Turn half a motor revolution into a 5 mm stroke, and report when the stroke is complete. Datum in mm: motor axis, z toward the motor, z = 0 at the slider's side. The slider's back lies at z −0.2. Its cross slot is 3.2 wide, with its floor at z −3.1. The motor's D-shaft is 3 mm with a 0.5 flat and reaches from the motor's face at z 7.8 to z 0.8. A microswitch faces the axis: its plunger tip rests 3.45 away, is 1.2 wide, spans z 3.7 to 6.6, trips after 0.8 and bottoms after 2.1. It sits square to the stroke, at −x where locking runs toward −y, and must trip only in the last 0.5 mm of locking. The motor stalls at 160 Nmm; the slider needs 15 N. There is no room for a fastener, and the drive works at −30 °C too. Quantity: 100,000 a year.

One moulding combines peg, web and cam, so their angles can't be assembled wrongly. Glass-filled PBT is stiff enough for the small peg.

The peg is 3 mm thick on a 2.5 mm throw, which gives the 5 mm stroke. At stall in mid-stroke it carries 160 / 2.5 = 64 N about 1.5 mm from the web: 96 Nmm, or 36 MPa. Toward the ends the lever shrinks. A slider frozen at an end meets the peg 23° on, when the slot's 0.2 mm of play is used up: 160 / (2.5 × sin 23°) = 164 N, or 93 MPa. A jam 0.1 mm short of the end would bring about 130 MPa, at which glass-filled PBT breaks, and nearer the end the load climbs further. The motor's current must therefore be limited to half its stall value: that halves these loads, and still gives 32 N in mid-stroke for the 15 N that the slider needs. It is no full cure: a jam 0.025 mm short of the end still brings 80 / (2.5 × sin 8.1°) = 227 N, or about 130 MPa, unless the parts give. The drive must therefore be run at that current against a slider blocked at several points in the last 0.2 mm of each stroke; if the peg cracks, peg and slot must be made wider. The peg is 2.8 mm long and clears the slot's floor by 0.3 mm.

The cam's round part has a 3.3 mm radius and misses the plunger by 0.15 mm. The lobe reaches 4.9 mm and presses it 1.45 mm, past the trip point but short of its end. It trips about 31° before the end, with 2.5 × (1 − cos 31°) = 0.4 mm of stroke left.

The web is an 8.6 mm disc, set 0.8 mm toward the lobe so that it backs both lobe and peg. A blind D-hole takes the shaft, and the slider keeps the crank on.

CAD program (FreeCAD, mm):

```python
"""Lock crank. The peg drives the carriage; the lobe trips the switch in the bolt's last 0.4. It is keyed on the shaft's flat, and the carriage keeps it on."""

import FreeCAD as App
import Part
from FreeCAD import Vector
from math import acos, cos, degrees, radians, sin, sqrt, tan

DRAFT = 0.5
BACK_Z = 38
THROW = 2.5
CRANK_Z = 30.2
PEG_D = 3
WEB_D = 8.6
WEB_T = 2.4
WEB_OFFSET = 0.8
CAM_T = 5.6
CAM_R = 3.3
LOBE_R = 2
LOBE_AT = 2.9
SHAFT_D = 3
SHAFT_L = 7


def shaft_section(d, z):
    r = d / 2
    y = r - 0.5
    x = sqrt(r**2 - y**2)
    left, right = Vector(-x, y, z), Vector(x, y, z)
    arc = Part.Arc(left, Vector(0, -r, z), right).toShape()
    return Part.Face(Part.Wire([arc, Part.makeLine(right, left)]))


def cam_section(z, inset):
    """The cam and its lobe, joined by their common tangents."""
    cam_r = CAM_R - inset
    lobe_r = LOBE_R - inset
    flank = acos((CAM_R - LOBE_R) / LOBE_AT)
    a = degrees(flank)
    x, y = cos(flank), sin(flank)
    up = Vector(0, 0, 1)
    return Part.Wire([
        Part.makeCircle(cam_r, Vector(0, 0, z), up, a, 360 - a),
        Part.makeLine(Vector(cam_r * x, -cam_r * y, z), Vector(LOBE_AT + lobe_r * x, -lobe_r * y, z)),
        Part.makeCircle(lobe_r, Vector(LOBE_AT, 0, z), up, -a, a),
        Part.makeLine(Vector(LOBE_AT + lobe_r * x, lobe_r * y, z), Vector(cam_r * x, cam_r * y, z)),
    ])


slope = tan(radians(DRAFT))
web = Part.makeCone(WEB_D / 2, WEB_D / 2 - WEB_T * slope, WEB_T, Vector(WEB_OFFSET, 0, 0))
cam = Part.makeLoft([cam_section(WEB_T, 0), cam_section(CAM_T, (CAM_T - WEB_T) * slope)], True, True)
peg = Part.makeCylinder(PEG_D / 2, 2.8, Vector(0, THROW, -2.8))
bore = shaft_section(SHAFT_D + 0.1, CAM_T).extrude(Vector(0, 0, BACK_Z - SHAFT_L - CRANK_Z - CAM_T))

crank = web.fuse(cam).fuse(peg).removeSplitter().cut(bore)

result = crank
Part.show(result)
```
